- Joins a push rod to the crank of a robotic hand's thumb bracket; the rod swings the thumb through 95°.
- Datum: top face of the bracket at the crank. The bracket is 12.4 mm high there, with a 5.7 mm slot at mid-height, so an ear 3.35 mm thick remains above and below.
- Rod eye in the slot: bronze, 5.5 mm wide, bored 2.53 mm; it turns on this part.
- The bracket, stainless steel, can be bored to suit.
- Another part passes 0.7 mm above the datum. The only way in is a 3.2 mm hole through it, in line with the crank.
- Load: 680 N across, reversing.
- Must be removable with the thumb in place.
- Indoor air, greased joint; 800 a year.

The 3.2 mm way in rules out a head, and the 0.7 mm gap rules out anything that stands proud. The part is therefore a headless pin that screws in flush: a plain 2.97 mm shank for 10.9 mm, with a screwdriver slot in its top, and M2 over the last 1.5 mm. A thread at the top would have to let the shank through, and one that does is too wide for the way in.

The shank crosses the rod's eye and enters the lower ear by 1.85 mm, so both ears carry it. At 10.9 mm its shoulder seats there, which gives the thread something to tighten against; a relief next to the shoulder lets the thread run out. The thread only keeps the pin in, with threadlocker. Once unscrewed, the pin is drawn out through the 3.2 mm hole with a magnet.

Half the load on a lever of about 3 mm gives 340 × 3 = 1.0 N m, or about 400 MPa in the shank. 42CrMo4 hardened to 38 HRC has a tensile strength of about 1,200 MPa, but the load reverses, and a ground shank endures that only up to about 0.45 × 1,200 = 540 MPa. A 2.47 mm shank would fit the rod's 2.53 mm eye and pass an M3 thread at the top, but at 680 MPa it would be 26% over, and would crack in time. The shank is ground for the bronze to run on, and nickel keeps rust off. Pressure in the eye is 680 / (2.97 × 5.5) = 42 MPa.

Two neighbours have to suit the shank. The bracket's designer is asked to bore it 3 mm to a flat floor at 10.9 mm, and to tap it M2 from there through the lower ear. The rod's designer is asked to bore the eye 3.03 mm, which leaves 1.2 mm of bronze on each side. The thumb's bending actuator has the same rod on a 2.5 mm dowel and keeps the 2.53 mm bore, so the swing rod becomes a part of its own.

The model, in build123d:

```python
"""Crank screw."""

from build123d import *

RUN = 0.03  # play of a pin or rod in its bore
SLOT_W, SLOT_DEPTH = 1, 0.9  # for a screwdriver
PIN_D = 3  # a 2.5 mm shank would crack under the reversing load
CRANK_THREAD = 2
CRANK_SCREW_L = 12.4
CRANK_THREAD_L = 1.5  # at the tip, below the shoulder that seats in the lower ear
RELIEF_D, RELIEF_W = 1.4, 0.4  # the thread runs out here


def driver_slot(top):
    return Pos(0, 0, top - SLOT_DEPTH) * Solid.make_box(SLOT_W + RUN, 10, 2, Plane(origin=(-(SLOT_W + RUN) / 2, -5, 0)))


def crank_screw_profile():
    r, thread_r, neck, shoulder = (PIN_D - RUN) / 2, CRANK_THREAD / 2, RELIEF_D / 2, CRANK_THREAD_L - CRANK_SCREW_L
    return [(0, -CRANK_SCREW_L), (thread_r - 0.2, -CRANK_SCREW_L), (thread_r, 0.2 - CRANK_SCREW_L), (thread_r, shoulder - RELIEF_W), (neck, shoulder - RELIEF_W), (neck, shoulder),
            (r - 0.2, shoulder), (r, shoulder + 0.2), (r, -0.2), (r - 0.2, 0), (0, 0)]


with BuildPart() as pin:
    with BuildSketch(Plane.XZ):
        Polygon(*crank_screw_profile(), align=None)
    revolve(axis=Axis.Z)
    add(driver_slot(0), mode=Mode.SUBTRACT)

result = pin.part
```
